- Four of these a year, one for each inside corner of a planked wooden cabinet on a cart.
- It joins two walls at right angles, and ties the deck below to the counter above.
- Deck and counter are 600 mm apart, face to face.
- A wall has up to six horizontal planks, 12 mm thick, at a pitch of 100 mm; the first is centred 50 mm above the deck.
- In the front corners, a shelf bearer meets the batten 300 mm up, on the face away from the side wall's planks.
- A shelf's edge passes 30.5 mm from the side wall's inner face.
- Load: up to 132 N downward, and whatever racks the cabinet when the cart is pushed.
- The air is humid from a kettle.

Its job is to give screws something to bite on from five directions, so I take a plain 30 × 30 mm pine length, sawn to 600 mm. Compression hardly matters: 132 N over 900 mm² is 0.15 MPa.

The layout of the pilots is the real design. On one face each plank gets two screws, 25 mm either side of its middle. On the adjoining face each plank gets one, on its middle. The two sets therefore pass each other inside the wood.

The screws into the ends stand 5 mm off centre. They run deeper than the first plank screw, which lies 25 mm from the end, and on centre they would hit it.

A pilot at mid-length takes the shelf bearer. I drill it in all four, so that one jig and one piece serve every corner.

CAD program (CadQuery, mm):

```python
"""Corner batten. It lies along x, with its middle at the origin: 300 mm above the deck when it stands, either end up.

+y faces the side wall's planks, and +z those of the front or rear wall.
"""

import cadquery as cq

SIDES = (-1, 1)
PILOT = {2: 1.4, 2.2: 1.6, 2.5: 1.7, 2.9: 2.1, 3: 2, 4: 2.7, 4.8: 3.2, 5: 3.3, 6: 4.5, 8: 6}  # pilot drill in wood
PLANK_W = 100
PLANK_ROWS = 6
CABINET_H = PLANK_W * PLANK_ROWS
BATTEN = 30
END_SCREW = 5  # the screws into the ends of a batten stand so far inward, to pass those of the planks
PLANK_SCREW = 25  # from the middle of a plank
ROW_Z = [(k + 0.5 - PLANK_ROWS / 2) * PLANK_W for k in range(PLANK_ROWS)]

batten = (
    cq.Workplane("XY")
    .box(CABINET_H, BATTEN, BATTEN)
    .faces(">Z")
    .workplane(origin=(0, 0, 0))
    .pushPoints([(z + side * PLANK_SCREW, 0) for z in ROW_Z for side in SIDES])
    .hole(PILOT[3], 20)
    .faces(">Y")
    .workplane(origin=(0, 0, 0))
    .pushPoints([(z, 0) for z in ROW_Z])
    .hole(PILOT[3], 20)
    .faces("<X")
    .workplane(origin=(0, -END_SCREW, 0))
    .hole(PILOT[4], 30)
    .faces(">X")
    .workplane(origin=(0, -END_SCREW, 0))
    .hole(PILOT[4], 30)
    .faces("<Y")
    .workplane(origin=(0, 0, 0))
    .hole(PILOT[4], 22)
)

result = batten
```
